The folding mast on a track trolley is held upright by one slanting brace, taken off by hand for transport. This part is the brace's body.

- End joints: the eyes of two rod ends, 1,288 mm apart. Each eye's centre lies 30 mm beyond the body's end.
- Each rod end screws into a plug that is glued 26 mm deep into the body and turned to suit its bore.
- Load: a person leans on the mast's top with 150 N, 600 mm above the hinge. The brace's force acts on the mast with a lever of 422 mm about the hinge. It must take this as push or pull.
- One hand must be able to hold it while the other works the knob.
- Outdoors, with vibration from the rail and from the scanner on the mast's top, whose head turns 50 times a second.
- Six a year.

Push and pull at the ends, with no side load, call for a straight round tube. I use stock 6063-T6, Ø25 with a 2 mm wall, sawn to 1,288 − 2 × 30 = 1,228 mm. It has no holes, because the plugs are glued.

Leaning on the mast gives 150 × 600 / 422 = 213 N along the brace. Buckling is the limit for so slender a part: π² × 69,000 MPa × 9,630 mm⁴ / 1,288² = 4.0 kN, about 19 times the load.

The same stiffness puts the tube's first bending frequency near 39 Hz, pinned at both eyes. At 4.8 km/h sleepers 0.6 m apart pass at about 2 Hz, far below that. The scanner is nearer: its 50 Hz lies only 28% above the tube's 39 Hz, and its head passes 39 Hz at every start and stop. How much the brace shakes then is still open, and must be tried on the first trolley.

The tube weighs 0.48 kg, so one hand can hold it.

The part in CadQuery (millimetres):

```python
"""Brace tube."""

import cadquery as cq

P = 45
DECK_X = 430
MEMBER = (407.5, 627.5)
POST_X = 137.5
POST_Y = -757.5
STANDOFF_L, BALL_W, BRACE_D, BRACE_WALL, BRACE_END = 42, 14, 25, 2, 26
BRACE_LOW = cq.Vector(-DECK_X - STANDOFF_L - BALL_W / 2, 325, MEMBER[1])
BRACE_HIGH = cq.Vector(-POST_X - P / 2 - STANDOFF_L - BALL_W / 2, POST_Y, 1272)
BRACE_L = round((BRACE_HIGH - BRACE_LOW).Length - 2 * (BRACE_END + 4))

result = (
    cq.Workplane("XY")
    .circle(BRACE_D / 2)
    .circle(BRACE_D / 2 - BRACE_WALL)
    .extrude(BRACE_L)
)
```
